This part centres and grips steel workpieces by the bore in a fixed drilling fixture, wet with coolant. Heights are from the pocket floor it stands on.

- Pocket: 34.5 H7, shallow.
- Split retainer: lies between 4 and 8 mm, bore just over 26 mm, and stops the part lifting.
- Draw rod: 18 g5, keyed, on the axis, reaching up to 49.5 mm.
- Expander on the rod: 14 mm neck, 60° included cone. Its 15.5 mm circle seats at 52.63 ± 0.02 mm, so spares interchange.
- Work: bores of 24.00 to 24.27 mm, loaded by hand, between 18.5 and 53.5 mm up. A separate rest squares it.
- Pull: 12 kN down at most. The rod's stop allows 0.5 mm of opening on the diameter.
- Cut: 1.25 kN across or along, or 15 N m; the rod should share the side load.
- It must close by itself when the rod returns.
- 2,000 a year, with no forming tools and little wire-erosion time.

The grip has to open 0.5 mm and spring back every time, so I make the part from one piece of spring steel, turned from bar and hardened to 50 HRC. Six slits from the nose give six fingers on a closed base. A 19 mm relief thins them to 2.49 mm and clears the rod. Each 0.5 mm slit ends in a 2.5 mm hole, which spares the root a sharp corner and lets the saw run out.

The sleeve is 23.97 mm, to slip into a 24.00 bore. Its mouth cone matches the expander and ends in a 14.2 mm lip around the neck. The saw leaves that lip closed, so the fingers stay tied through hardening and grinding; the wire cuts only the ties.

Below the relief, an 18 H6 pilot 15 mm long steadies the rod against side load. Two 34.5 mm flanges with a 4 mm groove between them fit the pocket and the retainer. Fillets of 1.3 mm at the sleeve's root and 0.5 mm in the groove ease the corners.

The model, in CadQuery:

```python
"""Collet."""

from math import radians, tan
import cadquery as cq

FLANGE_D = 34.5  # ISO 286 h6, for an H7 pocket in the holder
FOOT_T = 4
GROOVE_W = 4
FLANGE_T = 5.5
NECK_D = 26
NECK_R = 0.5
LEAD_IN = 0.5  # chamfers under the base, for the pocket and the draw rod
WORK_D = 24  # the smallest bore; the work may be bored up to 0.27 over
SLEEVE_D = WORK_D - 0.03  # the middle of ISO 286 f7, gauged with the fingers free
SLEEVE_L = 40
ROOT_R = 1.3
NOSE_R = 1.3
MOUTH_D = 16.5
CONE_ANGLE = 30  # a side: steep enough to free the expander by itself
BLEND_R = 1  # from the cone into the lip
LIP_D = 14.2
LIP_T = 2.5
BORE_D = 19
LIP_R = 1  # fillet under the lip
PILOT_D = 18  # ISO 286 H6, true to seat and rims within 0.01, for a g5 rod that runs up to the lip
PILOT_L = 15
RAMP_ANGLE = 20  # from the pilot out into the relief
FINGERS = 6
SLIT_W = 0.5
HOLE_D = 2.5
HOLE_RISE = 5.3  # above the flange
GROOVE_TOP = FOOT_T + GROOVE_W
SHOULDER_Z = GROOVE_TOP + FLANGE_T
LENGTH = SHOULDER_Z + SLEEVE_L
LIP_Z = LENGTH - LIP_T
CONE_DEPTH = (MOUTH_D - LIP_D) / 2 / tan(radians(CONE_ANGLE))
RELIEF_Z = PILOT_L + (BORE_D - PILOT_D) / 2 / tan(radians(RAMP_ANGLE))
HOLE_Z = SHOULDER_Z + HOLE_RISE
PITCH = 360 / FINGERS


def corners(diameter, *heights):
    """A filter for the round edges of a diameter, at the given heights."""
    return lambda e: (
        e.geomType() == "CIRCLE"
        and abs(e.radius() - diameter / 2) < 1e-3
        and any(abs(e.Center().z - z) < 1e-3 for z in heights)
    )


collet = (
    cq.Workplane("XZ")
    .polyline([
        (PILOT_D / 2, 0), (FLANGE_D / 2, 0),
        (FLANGE_D / 2, FOOT_T), (NECK_D / 2, FOOT_T),
        (NECK_D / 2, GROOVE_TOP), (FLANGE_D / 2, GROOVE_TOP),
        (FLANGE_D / 2, SHOULDER_Z), (SLEEVE_D / 2, SHOULDER_Z),
        (SLEEVE_D / 2, LENGTH), (MOUTH_D / 2, LENGTH),
        (LIP_D / 2, LENGTH - CONE_DEPTH),
        (LIP_D / 2, LIP_Z), (BORE_D / 2, LIP_Z),
        (BORE_D / 2, RELIEF_Z), (PILOT_D / 2, PILOT_L),
    ])
    .close()
    .revolve(360, (0, 0, 0), (0, 1, 0))
    .edges().filter(corners(NECK_D, FOOT_T, GROOVE_TOP)).fillet(NECK_R)
    .edges().filter(corners(SLEEVE_D, SHOULDER_Z)).fillet(ROOT_R)
    .edges().filter(corners(SLEEVE_D, LENGTH)).fillet(NOSE_R)
    .edges().filter(corners(LIP_D, LENGTH - CONE_DEPTH)).fillet(BLEND_R)
    .edges().filter(corners(BORE_D, LIP_Z)).fillet(LIP_R)
    .faces("<Z").edges().chamfer(LEAD_IN)
)

# Slits from the nose, each ending in a relief hole
slit = (
    cq.Workplane("YZ", origin=(0, 0, HOLE_Z))
    .circle(HOLE_D / 2)
    .extrude(SLEEVE_D)
    .moveTo(0, SLEEVE_L / 2)
    .rect(SLIT_W, SLEEVE_L)
    .extrude(SLEEVE_D)
)
for k in range(FINGERS):
    collet = collet.cut(slit.rotate((0, 0, 0), (0, 0, 1), k * PITCH))

result = collet
```
